Users of a handling robot tie their own gripper hoses to its elbow. They need something across the top of the casing to tie them to.

Given:
- a flat pad, 28 mm wide and 94 long, lying across the arm and centred on its centre plane;
- two M6 threads in it, 34 mm either side of that plane.

Required:
- room for ties from 230 mm left of the plane to 300 mm right of it;
- 300 N downward at either end, which includes the jerk of an emergency stop;
- round and smooth where hoses lie, with no screw heads on top;
- closed ends, and paint that stands splashed water;
- 1,200 a year.

A round tube is smooth for hoses from every side, and needs only sawing, drilling and a flat-bottomed cutter for the screws' seats. It is 28 across with a 3 mm wall, and 547 long: 237 to the left and 310 to the right.

The right end decides the section. The tube tips about the pad's edge, so the further screw holds 300 x 263 / 81 = 970 N, which is little for an M6. At the nearer screw that makes 970 x 0.068 = 66 N m. The holes there leave about 745 mm³, so the stress is about 90 MPa. S355 carries that nearly four times over.

The screw heads lie inside the tube, on its lower wall. Each has a 6.6 hole below and an 11 hole above it, through which a 10 mm head and the key can pass. No screw head stands out on top. The 22 bore takes standard plugs at both ends.

Left open, the two 11 holes would let splashed water run in, the closed ends would hold it, and hoses would rub on the sharp rims. So each gets a plug of soft EPDM, pushed in once the screw is tight. Its stem is squeezed in the hole, which seals it, and swells again under the 3 mm wall, which holds it; the screw's head lies 16 mm further down. Its low round head, 15 across and 1.5 high, covers the rim by 2 mm all round. The tube falls away by 2.2 mm under the head's sides, so the head must be thin and soft enough to bend down onto it: a hard plug would stand off there and catch the hoses.

The model, in CadQuery:

```python
"""Dress bar, lying along z: z = 0 is the arm's centre plane, +z is right and +x is up."""

import cadquery as cq

CLEAR = {3: 3.4, 4: 4.5, 5: 5.5, 6: 6.6, 8: 9, 10: 11, 12: 13.5, 16: 17.5, 20: 22}
BAR_ENDS, BAR, BAR_WALL = (-237, 310), 28, 3
BAR_HOLES = [(0, -34), (0, 34)]

piece = (
    cq.Workplane("XY", origin=(0, 0, BAR_ENDS[0]))
    .circle(BAR / 2)
    .circle(BAR / 2 - BAR_WALL)
    .extrude(BAR_ENDS[1] - BAR_ENDS[0])
)

# A soft plug closes each 11 hole on top once its screw is tight.
access = (
    cq.Workplane("YZ", origin=(BAR / 2, 0, 0))
    .pushPoints(BAR_HOLES)
    .circle(11 / 2)
    .extrude(BAR_WALL - BAR)
)
screws = (
    cq.Workplane("YZ", origin=(BAR_WALL - BAR / 2, 0, 0))
    .pushPoints(BAR_HOLES)
    .circle(CLEAR[6] / 2)
    .extrude(-BAR_WALL - 1)
)

result = piece.cut(access).cut(screws)
```
